This piece closes the upper end of an electric leg's tube and guides the 45 mm rod that slides out of it. Take the tube's end face as datum. The tube is 88 mm outside and 76 mm inside, with an M78 x 1.5 thread 18 mm deep. The piece must hold a bronze bush (45 x 50 x 30) and a rod wiper (45 x 53 x 7). A buffer ring (52 x 70 x 8) is bonded to its inner end, where the piston, whose top stops 41 mm inside the tube, should have 2 mm left before it touches. In an overrun it may push with 4 kN. Outside, a ring on the rod can come down to 9 mm from the datum. 240 a year.

Everything here is round and shares one axis, so the nose is turned from 6061-T6 and anodised.

It reaches 31 mm into the tube: 41 mm, less the 2 mm gap and the 8 mm buffer. That leaves room for the bush in a 50 mm bore, while the flat end gives the buffer its seat. Ahead of the thread, a plain 75.6 mm length, 13 mm long, first enters the crests of the tube's thread, which are about 76.4 mm across. With 0.4 mm all round it centres the nose, but the thread must still be started square; the plain length reaches the 76 mm bore only for the last 10 mm. About 14 mm of full thread takes the piston's 4 kN at roughly 2 MPa in shear.

An 88 mm flange seats on the tube's end and stands out 8 mm, which stays clear of the ring on the rod. The wiper's 53 mm seat is cut into its outer face. Two 5 mm holes, 70 mm apart, take a pin spanner, since a round flange offers no other grip.

The part in CadQuery (millimetres):

```python
"""Tube nose. The tube's end face, the brief's datum, lies at z = 593; z points out of the tube."""

import math
import cadquery as cq


def sin(a):
    return math.sin(math.radians(a))


def cos(a):
    return math.cos(math.radians(a))


def ring(radius, count, start=0):
    return [(radius * cos(start + 360 * k / count), radius * sin(start + 360 * k / count)) for k in range(count)]


def turned(profile):
    """A body of revolution about z from its (diameter, z) corners."""
    return cq.Workplane("XZ").polyline([(d / 2, z) for d, z in profile]).close().revolve(360, (0, 0, 0), (0, 1, 0))


TUBE_D = 88
TUBE_BORE = 76
TUBE_Z = (134, 593)
TUBE_THREAD = 78
NOSE_Z, BUSH_D, BUSH_Z, WIPER_D, WIPER_WIDE = (562, 601), 50, (562, 592), 53, 7
ROD_D = 45
THREADED = 18  # length of the large threads
NOSE_HOLES = ring(35, 2, 90)
NOSE_HOLE = 5


def male(d, tip, shoulder):
    """A fine thread from its tip to a shoulder: lead-in, crest and relief."""
    s, root = math.copysign(1, shoulder - tip), d - 2.4
    return [(root, tip), (d, tip + s * 1.2), (d, shoulder - s * 3), (root, shoulder - s * 3), (root, shoulder)]


TUBE_NOSE = [(BUSH_D + 1, NOSE_Z[0]), (TUBE_BORE - 2, NOSE_Z[0]), (TUBE_THREAD - 2.4, NOSE_Z[0] + 0.8), *male(TUBE_THREAD, TUBE_Z[1] - THREADED, TUBE_Z[1]), (TUBE_D, TUBE_Z[1]), (TUBE_D, NOSE_Z[1] - 2),
             (TUBE_D - 4, NOSE_Z[1]), (WIPER_D + 1, NOSE_Z[1]), (WIPER_D, NOSE_Z[1] - 0.5), (WIPER_D, NOSE_Z[1] - WIPER_WIDE), (ROD_D + 1, NOSE_Z[1] - WIPER_WIDE), (ROD_D + 1, BUSH_Z[1]),
             (BUSH_D, BUSH_Z[1]), (BUSH_D, NOSE_Z[0] + 0.5)]

nose = turned(TUBE_NOSE)

# Holes that end in a drill's point
drill = turned([(0, 0), (NOSE_HOLE, 0), (NOSE_HOLE, -NOSE_HOLE), (0, -1.3 * NOSE_HOLE)])
for x, y in NOSE_HOLES:
    nose = nose.cut(drill.translate((x, y, NOSE_Z[1])))

result = nose
```
